- Job: close the mouth of a stator slot so that no wire can reach the rotor or the steel beside the mouth.
- Slot, from the motor's axis: mouth 1.8 wide, opening at radius 17 into a space 3.15 wide whose flanks spread at 20° in all. Stack length 50.
- Both flanks are already lined with film 0.25 thick that stands 2.5 out of each end of the stack.
- Behind it lie 52 turns of 0.5 mm wire. Surface distance from wire to tooth: at least 2.5 mm.
- It slides in endwise together with the coil and is then fixed by resin. Winding near 100 C, class F.
- Eighteen per motor, 54,000 a year.

A flat strip would close the mouth, but a wire could lie against its edge with only the film's end between it and the tooth. The wedge is therefore cupped: its two sides run 2.8 mm down inside the liner, and inside the stack any path from wire to tooth has to follow that lap.

The section is constant, so it is bought as polyester profile and cut to length. The wall is 0.5 mm, stiff enough to be pushed in endwise and thin enough to leave the slot to the copper. The sides follow the spread of the flanks, which narrow toward the mouth, so the wedge cannot slip out to the rotor; wires and resin hold it from behind. Its corners are rounded, which spares the enamel.

At 55 mm it is as long as the liner and covers the wires where they leave the stack.

The part in CadQuery (millimetres):

```python
"""Slot wedge."""

from math import cos, radians, sin, tan
import cadquery as cq

STACK_L = 50
SLOTS = 18
SLOT_PITCH = 360 / SLOTS
TOOTH_W = 2.8
SLOT_TOP = 17
FILM_T = 0.25  # liners and phase separators: polyester fleece laminate DMD, class F
LINER_OVER, RESIN = 2.5, 0.02  # the resin fills the play round liners and wedges
WEDGE_T, WEDGE_BEND, WEDGE_DEPTH = 0.5, 0.6, 2.8  # the cupped wedge laps the liner by its depth, which is the creepage from wire to tooth
LINER_L = STACK_L + 2 * LINER_OVER
LINING = FILM_T + RESIN
FLANK = radians(SLOT_PITCH / 2)


def slot_flank(x, inset=0):
    """A point of the slot on +x, so far from the tooth."""
    return x, x * tan(FLANK) - (TOOTH_W / 2 + inset) / cos(FLANK)


def mirrored(point):
    return point[0], -point[1]


def wedge_profile():
    inset = LINING + RESIN
    skew = WEDGE_T / 2 * sin(FLANK)  # the ends are square to the flanks
    half = [
        slot_flank(SLOT_TOP + RESIN, inset),
        slot_flank(SLOT_TOP + WEDGE_DEPTH - skew, inset),
        slot_flank(SLOT_TOP + WEDGE_DEPTH + skew, inset + WEDGE_T),
        slot_flank(SLOT_TOP + RESIN + WEDGE_T, inset + WEDGE_T),
    ]
    return half + [mirrored(point) for point in reversed(half)]


wedge = (
    cq.Workplane("XY")
    .polyline(wedge_profile())
    .close()
    .extrude(LINER_L)
    # inside of the bends
    .edges("|Z")
    .edges(">>X[1]")
    .fillet(WEDGE_BEND - WEDGE_T / 2)
    # outside of the bends
    .edges("|Z")
    .edges("<X")
    .fillet(WEDGE_BEND + WEDGE_T / 2)
)

result = wedge
```
